- Light-tight lid of a 65 °C reading chamber; heater foils lie on its outside. Positions are x/y; z is from the deck's top.
- Deck: 6 thick, x ±195, rear edge y 324. Side threads M3 at y 50, 170, 305 and 3 mm pins at y 110, all at z -3. The hood lifts off for cleaning and must return to place.
- Front face at y -18 meets a door seal.
- A carrier leaves through the front: x -131.5 to 13.5, underside z 31, plate top z 49.4, or 60 with a plate 25 mm high. Its peg at x 3 hangs down to z 25.8 and must strike the front wall with about 5 N.
- Top face z 84 carries a probe column: M4 at x 0 and 52, y 113 and 155. Probes, 16 mm, pass at -4/78 and 47/78.
- Also on top: thermal cut-out, M3 at -75/168 and -75/192. Beneath the top sheet: lock block, M4 at -29/195 and -29/215, with an M5 screw between.
- 400 yearly.

Heat from foils on the dry outside has to pass through the hood, so it is aluminium. The 5052-H32 sheet takes the 3 mm inside bends, where 6061-T6 would tend to crack. It is laser-cut, bent from one piece and anodised black against stray light. At 3 mm it also holds the cut-out's M3 threads.

The top and four walls leave 0.7 mm at the upright corners, and larger reliefs where the bends would meet. Foam inside has to close these; at the rear it must end at the wall's inner face, y 321. The side walls reach 3 mm below the deck, which covers its side edges.

Slots 3.1 mm wide, open at the bottom, drop over the 3 mm pins and bring the hood back to place front to back. Its height is set by the front and rear walls, which both stand on the deck. On the front wall alone, the rear of the hood would hang on the screws, with 0.2 mm play all round in their holes. The rear wall is flush with the deck's edge and doesn't cover it, so foam strips outside have to close the feet of the front and rear walls to light. The side walls are 390.6 mm apart, 0.3 mm clear of the deck at each side, as 390 mm on 390 mm would leave no play to lift the hood off; the screws draw them in.

The mouth is 152 x 42 mm. It clears the carrier by 3.5 mm at each side and 2 mm below, so 3.2 mm of the peg still meets the wall.

Holes of 19 mm leave 1.5 mm round each probe, so it moves without touching metal. Foam collars under the top have to close this gap to light.

The part in OpenSCAD (millimetres):

```openscad
// Hood. Here z is from the bench: the deck's top, the brief's z 0, is at 124.

$fn = 96;

eps = 0.01;
SIDES = [-1, 1];
// clearance holes
CLEAR_3 = 3.4;
CLEAR_4 = 4.5;
CLEAR_5 = 5.5;
DECK_Z = 118;
DECK_TOP = 124;
DECK_HALF = 195;
DECK_REAR = 324;
HOOD_T = 3;
HOOD_PLAY = 0.3;  // between the deck and each side wall, until the screws draw it in
HOOD_FRONT = -18;
HOOD_TOP = 208;
HOOD_SCREWS = [50, 170, 305];
HOOD_PIN_Y = 110;
MOUTH_X = [-135, 17];
MOUTH_Z = [153, 195];
CUTOUT = [-75, 180];
LANE = -59;
HOME = 115;
LOCK = [30, 90];
LOCK_SCREWS = 10;
PROBE_X = -4;
PROBE_Y = 78;
PROBE_PITCH = 51;
COLUMN_FEET = [for (x = [0, 52], y = [113, 155]) [x, y]];

PROBES = [for (k = [0, 1]) [PROBE_X + k * PROBE_PITCH, PROBE_Y]];
LOCK_AT = [LANE + LOCK[0], HOME + LOCK[1]];

t = HOOD_T;
x = DECK_HALF + HOOD_PLAY + t;
back = DECK_REAR;  // the rear wall stands on the deck, flush with its edge
relief = HOOD_TOP - 3 * t;
low = DECK_Z - 3;

// A block between those planes.
module box(x0, x1, y0, y1, z0, z1) {
    translate([min(x0, x1), y0, z0])
        cube([abs(x1 - x0), y1 - y0, z1 - z0]);
}

// Holes down through the top sheet.
module holes(points, d) {
    for (p = points)
        translate([p[0], p[1], HOOD_TOP - t - eps])
            cylinder(d = d, h = t + 2 * eps);
}

// An upright outline, its two top corners rounded by r.
module arch(x0, x1, z0, z1, r) {
    hull() {
        translate([x0, z0]) square([x1 - x0, 1]);
        for (px = [x0 + r, x1 - r])
            translate([px, z1 - r]) circle(r);
    }
}

// Section of a sheet bent down at both ends; the inside radius is t.
module strip(x0, x1) {
    difference() {
        arch(x0, x1, DECK_TOP, HOOD_TOP, 2 * t);
        arch(x0 + t, x1 - t, DECK_TOP - 1, HOOD_TOP - t, t);
    }
}

// An upright outline, as (x, z).
module panel(px, pz, r) {
    translate([px[0], pz[0]])
        offset(r) offset(delta = -r)
            square([px[1] - px[0], pz[1] - pz[0]]);
}

difference() {
    union() {
        // top with the side bends
        translate([0, back - 3 * t, 0]) rotate([90, 0, 0])
            linear_extrude(back - HOOD_FRONT - 6 * t) strip(-x, x);
        // top with the front and rear bends
        translate([3 * t - x, 0, 0]) rotate([90, 0, 90])
            linear_extrude(2 * (x - 3 * t)) strip(HOOD_FRONT, back);
        // walls, with a slit at each upright corner
        for (s = SIDES)
            box(s * (x - t), s * x, HOOD_FRONT, back, low, relief);
        box(0.4 - DECK_HALF, DECK_HALF - 0.4, HOOD_FRONT, HOOD_FRONT + t, DECK_TOP, relief);
        box(0.4 - DECK_HALF, DECK_HALF - 0.4, back - t, back, DECK_TOP, relief);
    }

    // screws and pin slots, through both side walls
    for (y = HOOD_SCREWS)
        translate([0, y, (DECK_Z + DECK_TOP) / 2]) rotate([0, 90, 0])
            cylinder(d = CLEAR_3, h = 2 * x + 2, center = true);
    box(-x - 1, x + 1, HOOD_PIN_Y - 1.55, HOOD_PIN_Y + 1.55, low - 1, DECK_TOP - 1);

    // mouth
    translate([0, HOOD_FRONT + t + eps, 0]) rotate([90, 0, 0])
        linear_extrude(t + 2 * eps) panel(MOUTH_X, MOUTH_Z, r = 2);

    holes(PROBES, 19);
    holes(COLUMN_FEET, CLEAR_4);
    holes([for (s = SIDES) CUTOUT + [0, s * 12]], 3);
    holes([for (s = SIDES) LOCK_AT + [0, s * LOCK_SCREWS]], CLEAR_4);
    holes([LOCK_AT], CLEAR_5);
}
```
